- Frame and cylinder of a small air gripper, 0.6 MPa; 20,000 a year. Datum: base centre, z up, x across the width.
- Two 9.94 mm pistons on z; their seals work from z = 10 to 27.
- Above them a crossbar, 21 x 6.2 with a 12 mm round middle, moves between z = 29.8 and 32.5.
- Two 6.4 mm wide fingers on 2.47 mm shafts along y at x = ±5, z = 35.8.
- Below: cap with 10.9 mm flange from z = 2.5, on an 11 x 1 circlip; host's 11 mm boss, 1.2 high.
- On +x: M3 ports at y = ±5.5, z = 18.8; M4 x 0.5 throttle at y = -5.5, z = 7.2. The +y port feeds between the pistons, the other through the throttle above the cap.
- Switch slots in both narrow faces: 5.2 mouth, 1 lips, 5.4 deep.
- Host's M3: base (9, 6), (-9, -6); broad faces x = ±8, z = 23; -x face y = ±5.7, z = 27.

The switch slots run straight up from the base into the finger slot, so I extrude the section in 6063-T6, saw it and machine the rest. The bore is 10 H7, hard anodised and then honed for the seals.

At 23 mm wide, 1.1 mm of wall stays between bore and slot: 0.6 x 10 / (2 x 1.1) = 2.7 MPa. The finger slot is 6.5 mm wide, 0.05 mm clear on each side. Its floor at z = 28 leaves 1.8 mm under the crossbar. A 13.4 mm mouth lets the bar's round middle through, and an 11 mm relief below it keeps the seals off the slot's edges as they go in.

M2.5 set screws from the narrow faces lock the shafts. A 1.6 mm drilling from the base joins port and throttle, and a pressed ball closes it. Walls get thin in places: 0.4 mm between the circlip's groove and the switch slots, and 0.5 mm between the set screws and the finger slot.

The part in FreeCAD (millimetres):

```python
"""Body."""

import FreeCAD as App
import Part
from FreeCAD import Vector
import math

M3 = (3.0, 0.5)
M2_5 = (2.5, 0.45)
VALVE_THREAD = (4.0, 0.5)
DRILL_POINT = 140
PIVOT_X, PIVOT_Z, PIVOT_D, PIVOT_SINK = 5.0, 35.8, 2.5, 3.3
BODY_W, BODY_T, BODY_H = 23.0, 16.4, 38.6
CORNER_CHAMFER, RIM_CHAMFER = 0.4, 0.2
GROOVE_MOUTH, GROOVE_LIP, GROOVE_DEPTH = 5.2, 1.0, 5.4
PORT_GROOVE_W = 5.8
STEP_GROOVE_W, STEP_DEPTH, STEP_FLOOR_W = 6.2, 3.2, 5.4
LIP_R, FLOOR_R = 0.3, 0.5
SLOT_W, SLOT_Z, SLOT_CHAMFER = 6.5, 28.0, 0.3
BORE_D, MOUTH_D = 10.0, 13.4
MOUTH_Z = 29.4
RELIEF_D = 11.0  # lets the seals pass the slot's edges
LEAD_IN, LEAD_ANGLE = 0.3, 30  # for the seals, at both ends of the bore
RECESS_D, RECESS_USABLE, RECESS_DEPTH = 11.0, 1.5, 3.7  # locating recess 11 H9
CLIP_GROOVE_D = 11.4
CLIP_GROOVE_W = 1.1
M3_SINK, M2_5_SINK = 3.6, 2.9
FACE_HOLE_X, FACE_HOLE_Z = 8.0, 23.0
SIDE_HOLE_Y, SIDE_HOLE_Z = 5.7, 27.0
BASE_HOLE_X, BASE_HOLE_Y = 9.0, 6.0
MOUNT_TAP, MOUNT_DRILL = 6.0, 7.0
SET_Y = 5.0
SET_SCREWS = [(1, -SET_Y), (-1, SET_Y), (1, SET_Y)]  # side in x, and y: two on the port face, one opposite
SET_TAP = 6.0
SET_DRILL = 6.8
PORT_Y, PORT_Z, VALVE_Z = 5.5, 18.8, 7.2
PORT_TAP, PORT_DRILL = 4.5, 6.5  # for M3 push-in fittings
SPOT_D, SPOT_DEPTH = 5.4, 0.1  # spot face under the valve housing
VALVE_TAP, VALVE_DRILL = 6.1, 7.0
GASKET_BORE, GASKET_DEPTH, GASKET_MOUTH = 4.1, 1.6, 4.5  # the lead-in starts wider than the fitted ring
SEAT_D, SEAT_DRILL = 0.8, 10.0
SCALLOP_D, SCALLOP_W, SCALLOP_Y = 8.0, 1.1, -2.1  # opens the seat into the bore between the cap's seal and piston A's
RISER_X, RISER_Y, RISER_D, RISER_DRILL = 5.4, -5.8, 1.6, 18.6  # from the base through the valve chamber to the opening port
PLUG_D, PLUG_DEPTH, PLUG_SINK, PLUG_PILOT, PLUG_DRILL = 2.47, 2.4, 2.9, 2.3, 3.0
FEED_D, FEED_L, FEED_Y, FEED_ANGLE = 0.8, 3.0, 4.7, 15  # slanted, from the closing port to the room between the pistons


def core_d(thread):
    return thread[0] - thread[1]


def point_h(d):
    """Height of a drill's point."""
    return d / 2 / math.tan(math.radians(DRILL_POINT / 2))


def lead_h(wide, narrow, angle=LEAD_ANGLE):
    """Length of a lead-in cone between two diameters."""
    return (wide - narrow) / 2 / math.tan(math.radians(angle))


LEAD_H = lead_h(BORE_D + 2 * LEAD_IN, BORE_D)
BASE_HOLES = [(BASE_HOLE_X, BASE_HOLE_Y), (-BASE_HOLE_X, -BASE_HOLE_Y)]
FEED_START = Vector(BODY_W / 2 - PORT_DRILL, FEED_Y, PORT_Z)
FEED_WAY = Vector(-math.cos(math.radians(FEED_ANGLE)), -math.sin(math.radians(FEED_ANGLE)), 0)


def prism(half, z, height):
    """An upright prism from the (x, y) corners of its +y half, mirrored to -y."""
    corners = half + [(x, -y) for x, y in reversed(half)]
    points = [Vector(x, y, z) for x, y in corners]
    return Part.Face(Part.makePolygon(points + points[:1])).extrude(Vector(0, 0, height))


def turned(points):
    """A round piece about z, from (diameter, z) corners."""
    corners = [Vector(d / 2, 0, z) for d, z in points]
    section = Part.Face(Part.makePolygon(corners + corners[:1]))
    return section.revolve(Vector(0, 0, 0), Vector(0, 0, 1), 360)


def placed(shape, position, direction):
    """A copy of the shape at a position, with its z axis along a direction."""
    rotation = App.Rotation(Vector(0, 0, 1), Vector(*direction))
    return shape.transformed(App.Placement(Vector(*position), rotation).toMatrix())


def groove(d, size, z):
    """Corners of a groove that starts at z in a face of diameter d, upward."""
    return [(d, z), (size[0], z), (size[0], z + size[1]), (d, z + size[1])]


def blind_hole(d, depth, sink, pilot_d, pilot_depth):
    """The room of a countersunk, tapped or reamed hole over its drilled pilot, from z = 0 along +z."""
    return turned([(0, 0), (sink, 0), (d, (sink - d) / 2), (d, depth), (pilot_d, depth),
                   (pilot_d, pilot_depth), (0, pilot_depth + point_h(pilot_d))])


def through_hole(d, length, sink):
    """The room of a hole that is countersunk at both ends, centred on the origin along z."""
    end, cone = length / 2, (sink - d) / 2
    return turned([(0, -end), (sink, -end), (d, cone - end), (d, end - cone), (sink, end), (0, end)])


def gasket_bore():
    """The room of the valve's spot face, gasket bore and needle seat, from z = 0 along +z."""
    return turned([
        (0, 0), (SPOT_D, 0), (SPOT_D, SPOT_DEPTH), (GASKET_MOUTH, SPOT_DEPTH), (GASKET_BORE, SPOT_DEPTH + lead_h(GASKET_MOUTH, GASKET_BORE)),
        (GASKET_BORE, GASKET_DEPTH), (SEAT_D, GASKET_DEPTH), (SEAT_D, SEAT_DRILL), (0, SEAT_DRILL + point_h(SEAT_D))])


def body_outline():
    """Corners of the +y half of the outline, from +x to -x."""
    x, y = BODY_W / 2, BODY_T / 2
    return [(x, y - CORNER_CHAMFER), (x - CORNER_CHAMFER, y), (CORNER_CHAMFER - x, y), (-x, y - CORNER_CHAMFER)]


def body_section():
    """The extrusion: a switch groove in each narrow face, stepped on the mounting side."""
    side, floor = BODY_W / 2, BODY_W / 2 - GROOVE_DEPTH
    lip, step = side - GROOVE_LIP, side - STEP_DEPTH
    port_groove = [(floor, PORT_GROOVE_W / 2), (lip, PORT_GROOVE_W / 2), (lip, GROOVE_MOUTH / 2), (side, GROOVE_MOUTH / 2)]
    step_groove = [(-side, GROOVE_MOUTH / 2), (-lip, GROOVE_MOUTH / 2), (-lip, STEP_GROOVE_W / 2), (-step, STEP_GROOVE_W / 2),
                   (-step, STEP_FLOOR_W / 2), (-floor, STEP_FLOOR_W / 2)]
    solid = prism(port_groove + body_outline() + step_groove, 0, BODY_H)

    def upright_edges(x):
        return [e for e in solid.Edges
                if abs(e.CenterOfMass.z - BODY_H / 2) < 0.01
                and abs(abs(e.CenterOfMass.x) - x) < 0.01 and abs(e.CenterOfMass.y) < GROOVE_MOUTH]

    solid = solid.makeFillet(FLOOR_R, upright_edges(floor))
    solid = solid.makeFillet(LIP_R, upright_edges(side))
    return solid


side = BODY_W / 2
mount = blind_hole(M3[0], MOUNT_TAP, M3_SINK, core_d(M3), MOUNT_DRILL)
body = body_section()

# Broken rim at both ends
rim = prism(body_outline(), 0, BODY_H)
rim = rim.makeChamfer(RIM_CHAMFER, [e for e in rim.Edges if abs(e.CenterOfMass.z - BODY_H / 2) > 0.01])
body = body.common(rim)

# Finger slot, with its upright edges broken
cuts = [prism([(side, SLOT_W / 2 + SLOT_CHAMFER), (side - SLOT_CHAMFER, SLOT_W / 2),
               (SLOT_CHAMFER - side, SLOT_W / 2), (-side, SLOT_W / 2 + SLOT_CHAMFER)], SLOT_Z, BODY_H - SLOT_Z)]

# Recess, circlip groove, cylinder bore and mouth
lead_d = BORE_D + 2 * LEAD_IN
cuts.append(turned([
    (0, 0), (RECESS_D + 2 * RIM_CHAMFER, 0), (RECESS_D, RIM_CHAMFER), *groove(RECESS_D, (CLIP_GROOVE_D, CLIP_GROOVE_W), RECESS_USABLE),
    (RECESS_D, RECESS_DEPTH), (lead_d, RECESS_DEPTH), (BORE_D, RECESS_DEPTH + LEAD_H), (BORE_D, SLOT_Z - LEAD_H), (lead_d, SLOT_Z),
    (RELIEF_D, SLOT_Z), (RELIEF_D, MOUTH_Z), (MOUTH_D, MOUTH_Z), (MOUTH_D, BODY_H), (0, BODY_H)]))

# Broad faces: pivots and mounting threads
for x in (-PIVOT_X, PIVOT_X):
    cuts.append(placed(through_hole(PIVOT_D, BODY_T, PIVOT_SINK), (x, 0, PIVOT_Z), (0, 1, 0)))
for x in (-FACE_HOLE_X, FACE_HOLE_X):
    cuts.append(placed(through_hole(M3[0], BODY_T, M3_SINK), (x, 0, FACE_HOLE_Z), (0, 1, 0)))

# Mounting threads in the base and the narrow face
for x, y in BASE_HOLES:
    cuts.append(placed(mount, (x, y, 0), (0, 0, 1)))
for y in (-SIDE_HOLE_Y, SIDE_HOLE_Y):
    cuts.append(placed(mount, (-side, y, SIDE_HOLE_Z), (1, 0, 0)))

# Set screws
for s, y in SET_SCREWS:
    cuts.append(placed(blind_hole(M2_5[0], SET_TAP, M2_5_SINK, core_d(M2_5), SET_DRILL), (s * side, y, PIVOT_Z), (-s, 0, 0)))

# Ports
for y in (-PORT_Y, PORT_Y):
    cuts.append(placed(blind_hole(M3[0], PORT_TAP, M3_SINK, core_d(M3), PORT_DRILL), (side, y, PORT_Z), (-1, 0, 0)))

# Valve: spot face, gasket bore with its lead-in, thread, chamber, needle seat, and the scallop into the cylinder
valve_thread = blind_hole(VALVE_THREAD[0], VALVE_TAP, GASKET_BORE, core_d(VALVE_THREAD), VALVE_DRILL)
for room in (gasket_bore(), valve_thread):
    cuts.append(placed(room, (side, -PORT_Y, VALVE_Z), (-1, 0, 0)))
cuts.append(Part.makeCylinder(SCALLOP_D / 2, SCALLOP_W, Vector(0, SCALLOP_Y, VALVE_Z - SCALLOP_W / 2)))

# Lengthwise drilling with the seat of its plug
plug_seat = blind_hole(PLUG_D, PLUG_DEPTH, PLUG_SINK, PLUG_PILOT, PLUG_DRILL)
riser = turned([(0, 0), (RISER_D, 0), (RISER_D, RISER_DRILL), (0, RISER_DRILL + point_h(RISER_D))])
for room in (plug_seat, riser):
    cuts.append(placed(room, (RISER_X, RISER_Y, 0), (0, 0, 1)))

# Feed hole of the closing port
cuts.append(Part.makeCylinder(FEED_D / 2, FEED_L, FEED_START, FEED_WAY))

for room in cuts:
    body = body.cut(room)

result = body.removeSplitter()
Part.show(result)
```
